- Outer shell for the right thigh of a powered exoskeleton. It hides and protects drives and circuit boards; it carries no body load.
- Datum: the hip axis, and the inner face of the leg's flat panel, which lies inside the rim.
- Panel corners, ahead of and above the axis: -90 and 111 mm, 23 and 111, 90 and 37, 87 and -334, 36 and -334, -73 and -238.
- Contents: up to 71 mm high within 30 mm of the hip axis.
- Knee cover: slides inside, 72 mm high. Its slanted top edge lies 206 mm below the axis at the rear and 315 mm at the front. It moves 90 mm up and 30 mm down, and no gap may open.
- On top, at the rear, a cable plug and a pull knob must stay in reach, up to 51 mm above the panel.
- End cap: black plastic, bonded inside the shell's top end with a 0.1 mm glue line. It carries the plug's socket and the knob, and closes the end from 32 mm above the axis upward, to a height of 55.5 mm above the datum face.
- Knocks from furniture; wiped clean. Ten a year.

A large, thin shell at ten a year suits sheet forming: one simple mould, then a router trims the edges. ABS forms easily, takes knocks and paints well. The wall is 2.2 mm, and the sides lean 3 degrees so that it leaves the mould.

The face is two shallow facets that meet in a soft ridge, about 76 mm above the rim. That clears the tallest contents by about 1 mm and lets the knee cover slide beneath.

The lower edge follows the knee cover's slant, 36 mm below its top edge. At the longest thigh 6 mm of lap is left. At the top, the walls are cut away up to 51.5 mm above the rim, so only a lip stands over the plug and the knob. The top front corner slants with the panel, and a crease 0.7 mm deep crosses the face. No screw breaks the outside: fixing blocks are bonded to the inner walls.

CAD program (CadQuery, mm):

```python
"""Right thigh cover.

X points forward, Y up the thigh and Z away from the wearer. The origin is on the knee axis:
the hip axis is at X = 0, Y = 460, and the panel's inner face at Z = 10.5.
"""

from math import radians, tan
import cadquery as cq

PANEL_Z = 10.5
DRAFT, WALL = 3, 2.2
THIGH_ROWS = [(100, -70, 90, 86, 18, 26, 6), (580, -93, 93, 87, 18, 26, 6)]
THIGH_TOP, TOP_CORNER, TOP_SLANT, TOP_RADIUS, TOP_EDGE = 574, 24, 44, 35, 8
OPEN_FROM, LIP_Z = 502, 62  # above this height only the lip stands, and the black end cap shows
LOWER_EDGE = [(-90, 238), (38, 112, 30), (110, 108), (110, -80), (-90, -80)]
CREASE, CREASE_R, CREASE_DEPTH = [(-72, 322), (-70.5, 296), (-68, 276), (-62, 263), (-52, 253.5), (-36, 239), (-14, 219), (8, 199), (24, 186), (36, 181), (45, 181), (54, 181)], 2, 0.7


def outline(points):
    """A polygon with rounded corners; a point's third number is its own radius."""
    corners = [cq.Vector(p[0], p[1], 0) for p in points]
    face = cq.Face.makeFromWires(cq.Wire.makePolygon(corners, close=True))
    for p, corner in zip(points, corners):
        if len(p) > 2:
            vertex = min(face.Vertices(), key=lambda v: (v.Center() - corner).Length)
            face = face.fillet2D(p[2], [vertex])
    return face.outerWire()


def section(row, rim, inset=0.0, below=0.0):
    """A cover's cross-section: two drafted walls and two facets that meet in a soft ridge."""
    v, rear, front, crown, rear_r, front_r, drop = row
    lean = lambda z: inset + (z - rim) * tan(radians(DRAFT))
    eave, low, ridge = crown - drop - inset, rim - below, (rear + front) / 2 - 4
    corners = [
        (rear + lean(low), low),
        (front - lean(low), low),
        (front - lean(eave), eave, front_r - inset),
        (ridge, crown - inset, 1.8 * (front - rear) - inset),
        (rear + lean(eave), eave, rear_r - inset),
    ]
    return outline(corners).moved(cq.Location(cq.Plane.named("XZ", (0, v, 0))))


def top_outline(inset):
    """The thigh cover's top edge and slanted front corner."""
    top, run = THIGH_TOP - inset, 110
    corner = TOP_CORNER - inset * tan(radians(TOP_SLANT) / 2)
    return [
        (-120, 60),
        (corner + run, 60),
        (corner + run, top - run * tan(radians(TOP_SLANT + 4))),
        (corner, top, TOP_RADIUS - inset),
        (-120, top),
    ]


def thigh_body(inset=0.0, below=0.0):
    skin = cq.Solid.makeLoft([section(row, PANEL_Z, inset, below) for row in THIGH_ROWS], True)
    top = cq.Solid.makeLoft(
        [
            outline(top_outline(inset + (z - PANEL_Z) * tan(radians(DRAFT)))).moved(cq.Location((0, 0, z)))
            for z in (-20, 100)
        ],
        True,
    )
    body = cq.Workplane(obj=skin).intersect(cq.Workplane(obj=top))
    ends = [f for f in body.faces().vals() if f.Center().y > OPEN_FROM and f.normalAt().y > 0.5]
    end_edges = [e for f in ends for e in f.Edges()]
    rim = [e for e in end_edges if sum(e.isSame(x) for x in end_edges) == 1 and e.Center().z > PANEL_Z + 1]
    return body.newObject(rim).fillet(TOP_EDGE - inset)


def crease_path(solid):
    """Where the centre of the crease's round floor runs; it fades out at both ends."""
    points = []
    for k, (u, v) in enumerate(CREASE):
        line = cq.Edge.makeLine(cq.Vector(u, v, 0), cq.Vector(u, v, 100))
        hit = max(line.intersect(solid).Vertices(), key=lambda p: p.Center().z)
        normal = min(solid.Faces(), key=lambda f: f.distance(hit)).normalAt(hit.Center())
        depth = CREASE_DEPTH if 0 < k < len(CREASE) - 1 else -0.1
        points.append(hit.Center() + normal * (CREASE_R - depth))
    return cq.Edge.makeSpline(points)


body = thigh_body()
path = crease_path(body.solids().val())
crease = (
    cq.Workplane(cq.Plane(origin=path.startPoint(), normal=path.tangentAt(0)))
    .circle(CREASE_R)
    .sweep(path)
)
below_edge = cq.Workplane(obj=outline(LOWER_EDGE)).toPending().extrude(100)
opening = (
    cq.Workplane()
    .box(220, 600 - OPEN_FROM, LIP_Z, centered=(True, False, False))
    .translate((0, OPEN_FROM, 0))
)

result = body.cut(thigh_body(WALL, 1)).cut(below_edge).cut(opening).cut(crease)
```
